- Job: the fixed body of a spring-loaded suction cup holder. It is clamped in a gripper frame and guides a plunger that slides 6 mm.
- Frame: plate up to 10 mm thick, hole 14.2 to 14.5 mm, held between two M14 x 1 nuts, each 4 mm high, that clamp with up to 2,100 N.
- All positions run back from this part's front face.
- A guide bush, 11.32 mm across, is pressed in from the front. It reaches 10.2 mm deep, and its 12.8 mm flange seats on the front face.
- Coil spring, 8.5 mm outside: its front end is at 3.9 mm with the plunger out, where it needs 13.5 mm of length.
- At the rear runs a 6.44 mm round bush. Its 11 mm hexagon head bears on the rear face.
- Loads: 113 N forward through that head; 20 N sideways from the rear bush.
- Oily air, 0 to 60 °C. Keep it light.
- 5,000 a year.

The outside is settled by the frame: an M14 x 1 thread from end to end, so that the plate can sit anywhere along it. A 10 mm plate and two nuts need 18 mm. The spring's rear seat falls at 3.9 + 13.5 = 17.4 mm, and a 3.5 mm guide behind it brings the length to 20.9 mm.

I turn it from aluminium 6061-T6, which weighs a third of brass, and nickel plate it for the sliding bush. The bores step down from the front: 11.3 mm for the pressed bush, 9.2 mm for the spring, 6.5 mm for the guide. They can all be cut in one chucking, which keeps both guides in line. The seat is 10.6 mm deep, 0.4 mm more than the bush needs, so the bush stops on its flange.

The thinnest wall, under the thread at the seat, is about 0.7 mm. The nuts put 2,100 / 28 mm² = 75 MPa on it, the cup's 113 N only 4 MPa. A chamfer at the guide bore's rear end leads the bush in.

The part in build123d (millimetres):

```python
"""Sleeve."""

from build123d import *

stem_d = 6.5
sleeve_d = 14
sleeve_len = 20.9
sleeve_chamfer = 0.7
seat_d, seat_depth = 11.3, 10.6  # deeper than the guide bush, which seats on its flange
pocket_d, guide_len = 9.2, 3.5
edge, lead = 0.2, 0.3

floor = sleeve_len - guide_len
with BuildPart() as sleeve:
    with BuildSketch(Plane.XZ):
        Polygon((seat_d / 2 + edge, 0), (sleeve_d / 2 - sleeve_chamfer, 0), (sleeve_d / 2, sleeve_chamfer),
                (sleeve_d / 2, sleeve_len - sleeve_chamfer), (sleeve_d / 2 - sleeve_chamfer, sleeve_len),
                (stem_d / 2 + lead, sleeve_len), (stem_d / 2, sleeve_len - lead), (stem_d / 2, floor + edge), (stem_d / 2 + edge, floor),
                (pocket_d / 2, floor), (pocket_d / 2, seat_depth + lead), (pocket_d / 2 + lead, seat_depth),
                (seat_d / 2, seat_depth), (seat_d / 2, edge), align=None)
    revolve(axis=Axis.Z)

result = sleeve.part
```
